The lifting deck of a mobile robot rests on jack nuts and is guided by bushes. At each end one part joins two nuts and two bushes to the welded lift frame.

From the robot's centreline (y) and the jacks' line (x), with z = 0 at the flange tops:
- Nuts at y = ±155: 80 mm flange, 45 mm neck rising through the part, four M6 threads on a 65 mm circle.
- Bushes at y = ±240: 80 mm flange, 50 mm neck, four M6 threads on a 68 mm circle.
- All threads sit at 60, 120, 240 and 300° from x.
- Two upright webs, 8 mm thick and 560 mm long at the foot, are welded on top with outer faces at x = ±42.
- Nuts and bushes must be able to shift 0.7 mm any way before tightening.
- One nut pushes up with at most 20 kN, when one end of the deck is caught.
- Frame parts stand at x = -60 and y = ±327.
- 200 a year.

All four flanges must seat in one plane, yet the part is welded to webs and will warp. So I cut a blank from S355 plate by laser, weld it in, and only then mill the seats and large holes, taking 1 mm off. The middle 210 mm stays raw and 1 mm proud. It has four 9 mm holes, by which the plate is held down for milling.

The plate is 84 mm wide, flush with the webs, and 560 mm long, so the bushes' flanges are fully backed.

Under a nut, each web takes 10 kN about 18 mm from the centre of that half of the flange. The steel beside the hole, 33 mm wide in all and 14 mm thick, sees about 165 MPa, under half of the 355 MPa at which it yields.

The necks get holes of 46.5 and 51.5 mm and the M6 screws 7.5 mm, all 1.5 mm over size. Nuts and bushes can then find their own line before they are tightened.

CAD program (FreeCAD, mm):

```python
"""Yoke plate."""

import math

import FreeCAD as App
import Part
from FreeCAD import Vector

YOKE_T = 14
YOKE_WIDE = 84
YOKE_Y = 280
YOKE_SEAT_Y, YOKE_FIXTURE_HOLES = 105, [(x, y) for x in (-20, 20) for y in (-70, 70)]  # between its seats the yoke is held for milling
FACED = 1  # milled off the seats of a weldment after welding
FLOAT = 1.5  # play of what is lined up on a weldment before its screws are tightened
JACK_Y = 155
NUT_D = 45
NUT_PCD = 65
POST_Y = 240
GUIDE_D = 50
GUIDE_PCD = 68
CLEAR = {3: 3.4, 4: 4.5, 5: 5.5, 6: 6.6, 8: 9, 10: 11, 12: 13.5}


def polar(r, angle):
    return (r * math.cos(math.radians(angle)), r * math.sin(math.radians(angle)))


def rods(d, z0, z1, points):
    return [Part.makeCylinder(d / 2, z1 - z0, Vector(x, y, z0)) for x, y in points]


def slab(long, wide, z0, z1):
    return Part.makeBox(long, wide, z1 - z0, Vector(-long / 2, -wide / 2, z0))


FLANGE_ANGLES = (60, 120, 240, 300)  # a key reaches these screws from above, between the yoke's webs
NUT_PATTERN = [polar(NUT_PCD / 2, a) for a in FLANGE_ANGLES]  # the jack's nut is ordered with its flange tapped so; the flange carries the yoke
GUIDE_PATTERN = [polar(GUIDE_PCD / 2, a) for a in FLANGE_ANGLES]
NUT_HOLES = [(x, y + s * JACK_Y) for s in (1, -1) for x, y in NUT_PATTERN]
GUIDE_HOLES = [(x, y + s * POST_Y) for s in (1, -1) for x, y in GUIDE_PATTERN]


def make_yoke_plate():  # its seats, at z = 0, are milled after welding; nuts and bushes float until they are tightened from above, on the posts
    plate = slab(YOKE_WIDE, 2 * YOKE_Y, 0, YOKE_T)
    plate = plate.fuse(slab(YOKE_WIDE, 2 * YOKE_SEAT_Y, -FACED, 0)).removeSplitter()
    holes = rods(CLEAR[8], -FACED, YOKE_T, YOKE_FIXTURE_HOLES)
    holes += rods(NUT_D + FLOAT, 0, YOKE_T, [(0, s * JACK_Y) for s in (1, -1)])
    holes += rods(GUIDE_D + FLOAT, 0, YOKE_T, [(0, s * POST_Y) for s in (1, -1)])
    holes += rods(6 + FLOAT, 0, YOKE_T, NUT_HOLES + GUIDE_HOLES)
    return plate.cut(holes)


result = make_yoke_plate()
Part.show(result)
```
